Background: a drone hangs inside an octagonal ring that spins with it. This part is one of the ring's slanted sides, between a side with a hub and a side with a bearing.

Requirements:
- Corners 364 mm apart on the ring's centre line, at 135 degrees.
- Adjoining sides measure 22 mm radially and 45 mm along the ring's axis; outer faces must be flush.
- Plates on both 22 mm wide faces join the corners with 4 mm rivets, on the centre line, 20 and 50 mm from each corner.
- With the ring level, up to 10 N m bends it out of the ring's plane and up to 10 N m twists it.
- A 3 mm cable bundle must pass from one neighbour to the other, safe from the propellers.
- Every gram slows the drone's turning.
- Quantity: 240 a year.

Bending and twist together, low mass and a hidden cable all point to a closed tube. The outside is given as 22 × 45 mm. I use 6063-T6 with a 1.5 mm wall.

Twist gives 10,000 / (2 × 20.5 × 43.5 × 1.5) = 4 MPa. An open channel of the same wall would be far softer in twist. Bending acts on the 45 mm depth and gives about 5 MPa at the rivet holes.

The tube is sawn at 22.5 degrees at both ends, half the turn at each corner. It is 364 mm long on the centre line, 373 mm outside and 355 mm inside.

Eight 4.2 mm rivet holes, four in each 22 mm face, are drilled through in a jig so that they match the plates. Powder coating finishes it.

The model, in CadQuery:

```python
"""Pitch diagonal."""

import math
import cadquery as cq

PROFILE = 30
RING_W, RING_H, TUBE_R = 22, 45, 2  # extruded to order
WALL = 1.5
MITRE = 22.5
PITCH_FLATS = 900
GUSSET_HOLES = (20, 50)  # from the corner
RIVET_HOLE = 4.2
SLANT = math.tan(math.radians(MITRE))
PITCH_SIDE = (PITCH_FLATS - RING_W) * SLANT  # on the centre line


def tube_section(w, h, wall, length):
    outer = cq.Workplane("XY").box(length, w, h).edges("|X").fillet(TUBE_R)
    inner = (
        cq.Workplane("XY")
        .box(length, w - 2 * wall, h - 2 * wall)
        .edges("|X")
        .fillet(TUBE_R - wall)
    )
    return outer.cut(inner)


def mitred_envelope(w, h, length):
    """A block between the mitres, which make its +y side the longer one."""
    long, short = length / 2 + w * SLANT, length / 2 - w * SLANT
    return (
        cq.Workplane("XY")
        .polyline([(-short, -w), (short, -w), (long, w), (-long, w)])
        .close()
        .extrude(h, both=True)
    )


def side_rivets(length):
    return [side * (length / 2 - at) for side in (-1, 1) for at in GUSSET_HOLES]


def riveted_tube(w, h, wall, length, rivets):
    holes = (
        cq.Workplane("XY")
        .pushPoints([(x, 0) for x in rivets])
        .circle(RIVET_HOLE / 2)
        .extrude(h, both=True)
    )
    return (
        tube_section(w, h, wall, length + 2 * PROFILE)
        .intersect(mitred_envelope(w, h, length))
        .cut(holes)
    )


length = PITCH_SIDE

result = riveted_tube(RING_W, RING_H, WALL, length, side_rivets(length))
```
